- Keeps a small water turbine at its place on a shaft, away from the nearer ball bearing.
- Datum: the bearing's inner face. The turbine's flat back stands 8.7 mm from it.
- Shaft: 12 mm, turning at about 450 rpm; the part may turn with it.
- Bearing: the inner ring is 12 mm in the bore and 16 mm outside. The outer ring stands still and must not be touched.
- The assembled shaft is lowered through a slot 16.5 mm wide.
- End load: about 7 N, from the 0.2 kg rotating assembly when the product is set down hard.
- The assembly needs a little end play, since nothing is adjusted.
- Runs flooded in chlorinated water with fine sand.
- 30,000 a year.

A plain sleeve does this, so I saw it from extruded PVC tube. That needs no mould, and PVC stands pool water.

The outside is 15 mm. It bears on the 16 mm inner ring without reaching the fixed outer one, and passes the 16.5 mm slot with 0.75 mm a side. The 12.4 mm bore slides freely over the shaft and leaves a wall of 1.3 mm.

The length is 8.4 mm, which leaves 0.3 mm of end play in the 8.7 mm gap. The end face measures about 56 mm², so 7 N presses on it with only 0.1 MPa. Strength decides nothing here; the fit to the ring and the length do.

The part in OpenSCAD (millimetres):

```openscad
// Short shaft tube.

$fn = 96;

MID_Y = 28;
FRAME_HALF = 71;
PAD_HALF = FRAME_HALF + 1;
SEAT_DEPTH = 6.8;
TURBINE_W = 17;
TURBINE_Y = -20;
SPACER_D = 15;
SPACER_BORE = 12.4;
END_PLAY = 0.3;
SEAT_HALF = PAD_HALF - SEAT_DEPTH;
TURBINE_BACK = TURBINE_Y - TURBINE_W / 2;
SHORT_TUBE_L = TURBINE_BACK - (MID_Y - SEAT_HALF) - END_PLAY;

module ring(outside, bore, length) {
    linear_extrude(height = length)
        difference() {
            circle(d = outside);
            circle(d = bore);
        }
}

ring(outside = SPACER_D, bore = SPACER_BORE, length = SHORT_TUBE_L);
```
